This plate closes the underside of a wall-mounted voltage stabiliser, lets cooling air in and gives the electrician access to the terminals.

Datum: x to the right from the middle, seen from the front, y forwards from the back sheet's rear face, z up from the plate's underside.

- Back sheet: M4 threads at x ±55, z 13, screwed from behind. Serrated washers under the screws' heads bite through the plate's paint and earth it. The sheet's lower edge is at z 3 within x ±112.8, and it turns rearwards at x ±114.5.
- Cover: inner faces at x ±131.5 and, in front, y 139.5 (148.5 beyond x ±89), with front corners of inside radius 11. Its M4 screws come at x ±65 and, in the sides, at y 50.5, all at z 10. Its 45-degree rear corners, from y 17 back, are missing below z 18.5; keep fingers out there.
- Terminal box on top: M4 threads at x ±38, y 83.
- Choke, 0.3 kg: M6 bolt at x -82, y 105.
- Cable tray below, 246 x 70, centred at y 37: M4 screws at x ±112, y 12 and 62. Inside it, cores and a 10 mm bit holder pass upwards. The rearmost terminal screws lie at x ±24 and ±35, y 8.
- Air inlet: 3,500 mm² or more, no gap over 12.
- Volume: 3,000 a year.

I cut the plate from 1.5 mm DC01 by laser, fold seven flanges 18 high and powder-coat it. The sheet would hold only 1.5/0.7 = 2 turns of an M4 thread, so the holes for the cover's and the tray's screws are 5.4, for pressed-in nuts.

- **Way to the terminals:** an opening of 240 x 62. Its corners are cut off by 24, which leaves metal for the tray's four nuts. Square rear corners would also cut into the bends of the sloping flanges.
- **Rear bay:** the opening ends 6 from the datum, but the bit holder on the rearmost screws reaches to 3. A bay 88 wide therefore runs out through the rear edge, and the rear flange becomes two of 68.
- **Air:** 50 slots of 20 x 4 give 50 x 76.6 = 3,830 mm², and 4 mm stops a finger.
- **Rear corners:** a flange 14 long stands behind each gap in the cover and leaves only about 5 mm at its ends. Separate slits at its front end and at the side flange's rear end would leave a scrap of sheet about 3 x 2 between them, on a neck of only 0.5 that would burn through or snap. I therefore cut the scrap away, so that the two slits join; the gap stays about 5.

CAD program (CadQuery, mm):

```python
"""Bottom plate, drawn upside down: x to the left, y to the rear from a line 69 in front of the brief's datum, z down from the underside."""

import cadquery as cq

CLEAR_M4 = 4.5
CLEAR_M6 = 6.6
SHEET = 1.5
BEND_R = 1.5  # inside radius
FOLD = SHEET + BEND_R  # from the outside of a flange to the start of its bend
RELIEF, RELIEF_W = 0.8, 1.2  # a relief slit's reach past the bend, and its width
SIDE_X = 132.5
FRONT_Y = -80.5
COVER_T = 1
CORNER_R = 12
RECESS_X = 79.5
RECESS_DEPTH = 9  # its sides slope at 45 degrees
RECESS_Y = FRONT_Y + RECESS_DEPTH
CHAMFER_Y = 52
CHAMFER = 16.5
SCREW_INSET = 10  # from the cover's ends
FRONT_SCREW_X = 65
SIDE_SCREW_Y = 18.5
REAR_SCREW_X, REAR_INSET = 55, 13
BACK_Y = 67.5  # inside face
PLATE_GAP = 0.2  # to the cover
FLANGE_H = 18
FRONT_FLANGE_X = 80
SIDE_FLANGE_Y = (-67.5, 50.5)
REAR_FLANGE_X = 112
CORNER_FLANGE_L = 14  # on the bottom plate, behind the gaps in the cover's rear corners
CORNER_CUT_X, CORNER_CUT_L = 126.3, 4  # from here outward, and from the side flange's end to the rear: joins its slit to the corner flange's, with no scrap between them
REAR_Y = BACK_Y + 2 * SHEET  # outside of the rear flanges
INTAKE_L, INTAKE_W, INTAKE_X, INTAKE_Y = 20, 4, 37, -42
INTAKE_PITCH, INTAKE_COUNT = (7, 23), (25, 2)
BOX_SCREW_X, BOX_SCREW_Y = 38, -14
HATCH_Y = 32
HATCH_SCREWS = [(s * 112, t * 25) for s in (-1, 1) for t in (-1, 1)]
OPENING_L, OPENING_W, OPENING_CHAMFER, OPENING_R = 240, 62, 24, 4
DRIVER_BAY = 88  # the opening runs through the rear flange here, so that a bit holder stands on the rearmost terminal screws
CHOKE_X, CHOKE_Y = -82, -36
CLINCH_HOLE = 5.4
SIDES = (-1, 1)


def both_sides(half):
    """A line of points on the right, preceded by its mirror image."""
    return [(-x, y) for x, y in reversed(half)] + list(half)


def shifted(points, by):
    """The line through the points, moved to its left."""
    ways = [(cq.Vector(b) - cq.Vector(a)).normalized() for a, b in zip(points, points[1:])]
    lefts = [cq.Vector(-w.y, w.x) for w in (ways[0], *ways, ways[-1])]
    moved = [cq.Vector(p) + (a + b) * (by / (1 + a.dot(b))) for p, a, b in zip(points, lefts, lefts[1:])]
    return [(p.x, p.y) for p in moved]


COVER_LINE = both_sides([(RECESS_X, RECESS_Y), (RECESS_X + RECESS_DEPTH, FRONT_Y), (SIDE_X, FRONT_Y), (SIDE_X, CHAMFER_Y), (SIDE_X - CHAMFER, CHAMFER_Y + CHAMFER)])
FOOT_NUTS = [(s * BOX_SCREW_X, BOX_SCREW_Y) for s in SIDES]
SIDE_FLANGE_MIDDLE = sum(SIDE_FLANGE_Y) / 2
RETURN_MIDDLE = [sum(ends) / 2 for ends in zip(*shifted(COVER_LINE, COVER_T + PLATE_GAP)[-2:])]
REAR_TAB_L = REAR_FLANGE_X - DRIVER_BAY / 2
REAR_TAB_X = REAR_FLANGE_X - REAR_TAB_L / 2
# middle, angle, length, hole diameter, hole places
BOTTOM_FLANGES = [*[((s * REAR_TAB_X, REAR_Y), 90, REAR_TAB_L, CLEAR_M4, [(s * (REAR_TAB_X - REAR_SCREW_X), -REAR_INSET)]) for s in SIDES],
                  ((0, RECESS_Y + COVER_T), -90, 2 * FRONT_FLANGE_X, CLINCH_HOLE, both_sides([(FRONT_SCREW_X, -SCREW_INSET)])),
                  *[((s * (SIDE_X - COVER_T), SIDE_FLANGE_MIDDLE), 90 - 90 * s, SIDE_FLANGE_Y[1] - SIDE_FLANGE_Y[0], CLINCH_HOLE,
                     [(s * (SIDE_SCREW_Y - SIDE_FLANGE_MIDDLE), -SCREW_INSET)]) for s in SIDES],
                  *[((s * RETURN_MIDDLE[0], RETURN_MIDDLE[1]), 90 - 45 * s, CORNER_FLANGE_L, 0, []) for s in SIDES]]
BOTTOM_RELIEFS = [(1,), (-1,), *[SIDES] * (len(BOTTOM_FLANGES) - 2)]


def placed(body, middle, angle):
    """The body, turned about z and moved to the middle of a flange."""
    return body.rotate((0, 0, 0), (0, 0, 1), angle).translate((*middle, 0))


def end_plate_flat(flanges, reliefs):
    """The flat of an end plate, up to where its bends begin."""
    rim = shifted(COVER_LINE, COVER_T + PLATE_GAP)
    flat = (
        cq.Workplane("XY")
        .polyline([(rim[0][0], BACK_Y + SHEET), *rim, (rim[-1][0], BACK_Y + SHEET)])
        .close()
        .extrude(-SHEET)
        .edges("|Z").edges("<Y").edges("<X or >X")
        .fillet(CORNER_R - COVER_T - PLATE_GAP)
    )
    for (middle, angle, length, *_), ends in zip(flanges, reliefs):
        notch = (
            cq.Workplane("XY")
            .box(2 * FOLD, length, 4 * SHEET)
            .pushPoints([(0, end * (length + RELIEF_W) / 2) for end in ends])
            .box(2 * (FOLD + RELIEF), RELIEF_W, 4 * SHEET)
        )
        flat = flat.cut(placed(notch, middle, angle))
    corner_cuts = (
        cq.Workplane("XY")
        .pushPoints([(s * SIDE_X, SIDE_FLANGE_Y[1] + CORNER_CUT_L / 2) for s in SIDES])
        .rect(2 * (SIDE_X - CORNER_CUT_X), CORNER_CUT_L)
        .extrude(-SHEET)
    )
    return flat.cut(corner_cuts)


def folded_flange(length, diameter, places):
    """A flange with its bend and holes: outer face on x = 0, running along y."""
    flange = (
        cq.Workplane("XZ")
        .moveTo(0, -FLANGE_H)
        .lineTo(0, -FOLD)
        .tangentArcPoint((-FOLD, 0), relative=False)
        .lineTo(-FOLD - RELIEF, 0)
        .lineTo(-FOLD - RELIEF, -SHEET)
        .lineTo(-FOLD, -SHEET)
        .tangentArcPoint((-SHEET, -FOLD), relative=False)
        .lineTo(-SHEET, -FLANGE_H)
        .close()
        .extrude(length / 2, both=True)
    )
    if places:
        flange = flange.cut(cq.Workplane("YZ").pushPoints(places).circle(diameter / 2).extrude(-SHEET))
    return flange


def end_plate(flanges, reliefs):
    """Outer face on z = 0, flanges toward -z."""
    plate = end_plate_flat(flanges, reliefs)
    for middle, angle, length, diameter, places in flanges:
        plate = plate.union(placed(folded_flange(length, diameter, places), middle, angle))
    return plate


def cut_bottom_openings(plate):
    """Air intake, the way to the terminals and screw holes, seen from below."""
    bay = cq.Workplane("XY", origin=(0, HATCH_Y + OPENING_W / 2, 0)).rect(DRIVER_BAY, OPENING_W).extrude(-SHEET)
    way_in = (
        cq.Workplane("XY", origin=(0, HATCH_Y, 0))
        .rect(OPENING_L, OPENING_W)
        .extrude(-SHEET)
        .edges("|Z").chamfer(OPENING_CHAMFER)
        .union(bay)
        .edges("|Z").fillet(OPENING_R)
    )
    intake = (
        cq.Workplane("XY", origin=(-INTAKE_X, INTAKE_Y, 0))
        .rarray(*INTAKE_PITCH, *INTAKE_COUNT)
        .slot2D(INTAKE_L, INTAKE_W, 90)
        .extrude(-SHEET)
    )
    plate = plate.cut(way_in).cut(intake)
    for diameter, places in ((CLINCH_HOLE, [(x, HATCH_Y + y) for x, y in HATCH_SCREWS]), (CLEAR_M4, FOOT_NUTS), (CLEAR_M6, [(CHOKE_X, CHOKE_Y)])):
        holes = cq.Workplane("XY").pushPoints([(-x, y) for x, y in places]).circle(diameter / 2).extrude(-SHEET)
        plate = plate.cut(holes)
    return plate


blank = end_plate(BOTTOM_FLANGES, BOTTOM_RELIEFS)
result = cut_bottom_openings(blank)
```
